The connector that feeds a gripper's thin air muscle is fixed in the gripper's seat, so that a tug on the hose never reaches the muscle.
- Datum: the mouth of the seat's socket, 8.6 mm across outside. Its bore is 6.2 mm and 4 mm deep, for a glued joint.
- Beyond the socket's floor is a 3.8 mm space for the muscle's end: 2.2 mm outside, 1.2 mm inside, and whipped with twine over 4 mm to a collar 3.4 mm across. The collar is glued to the connector's end.
- A steel needle tube is on hand, 1.4 mm outside, 1 mm inside and 10 mm long.
- On the outer side: air tube, 4 mm outside and 2.5 mm inside, pushed on by hand.
- 0.4 MPa, no leaks.
- One for each gripper, five a year.

A stem for a 1.2 mm bore can be only about 1.4 mm thick. In resin, with a 1 mm passage, its wall would be 0.2 mm and would snap. So the steel needle is the stem, and this piece holds it. The needle is glued 6 mm deep into a 1.6 mm seat, down to a shoulder, and 4 mm stand out for the muscle.

A 6 mm spigot, 4 mm long, fits the socket with 0.1 mm of glue all round. That joint takes any tug on the hose. The spigot's flat end is also the face that the whipped collar is glued to.

Outside the socket comes a body 8.4 mm across and 12 mm long, then a 2.7 mm stem with a 0.25 mm barb, which stretches the air tube and seals it. The passage through both is 1 mm.

I print it in resin, which forms the barb and the needle's seat without tooling. It stands upright, but a 1 mm passage holds most of its resin even so. I flush it with alcohol and blow it clear before the piece is cured.

The part in CadQuery (millimetres):

```python
"""Gripper inlet. The needle is glued into its spigot, down to the shoulder.

z = 0 is the body's inner face, 0.3 mm outside the socket's mouth; z points to the air tube.
"""

import cadquery as cq

TUBE_BORE = 2.5
STEM_L = {"locking": 6, "elbow": 6, "gripper": 4}
STRETCH = 0.2  # the stem is so much thicker than the air tube's bore
LEAD_IN = 0.3
TUBE_BARB = (0.25, 7)  # the 4 x 2.5 air tube goes on this barb: its height, and the length of its stem
INLET_D = 8.4
INLET_L = 12
INLET_EDGE = 1.2
INLET_BORE = {"locking": 1.2, "elbow": 0.8, "gripper": 1}
NEEDLE = (1.4, 1, 10)  # the gripper's inlet has a steel stem, for resin so thin would snap: outside, bore and length
NEEDLE_SEAT = 1.6
INLET_SPIGOT = (6, 4)  # the gripper's connector is glued into the seat by it


def barbed(r, barb, root, tip):
    """The flank of a stem from its root to its tip, with one barb half way."""
    middle = (root + tip) / 2
    return [(r, root), (r, middle), (r + barb, middle), (r - LEAD_IN / 3, tip)]


def inlet(size, length, muscle_side):
    """A body to hold it by, with a bare barb for the air tube on top."""
    (barb, barb_l), r, bore = TUBE_BARB, INLET_D / 2, INLET_BORE[size] / 2
    tube_side = barbed((TUBE_BORE + STRETCH) / 2, barb, length, length + barb_l)
    profile = [
        (bore, muscle_side[0][1]),
        *muscle_side,
        (r, 0),
        (r, length - INLET_EDGE),
        (r - INLET_EDGE, length),
        *tube_side,
        (bore, length + barb_l),
    ]
    return cq.Workplane("XZ").polyline(profile).close().revolve(360, (0, 0, 0), (0, 1, 0))


r, depth, (d, length) = NEEDLE_SEAT / 2, NEEDLE[2] - STEM_L["gripper"], INLET_SPIGOT
spigot = [(r, depth), (r, LEAD_IN), (r + LEAD_IN, 0), (d / 2 - LEAD_IN, 0), (d / 2, LEAD_IN), (d / 2, length)]

result = inlet("gripper", INLET_L, [(x, z - length) for x, z in spigot])
```
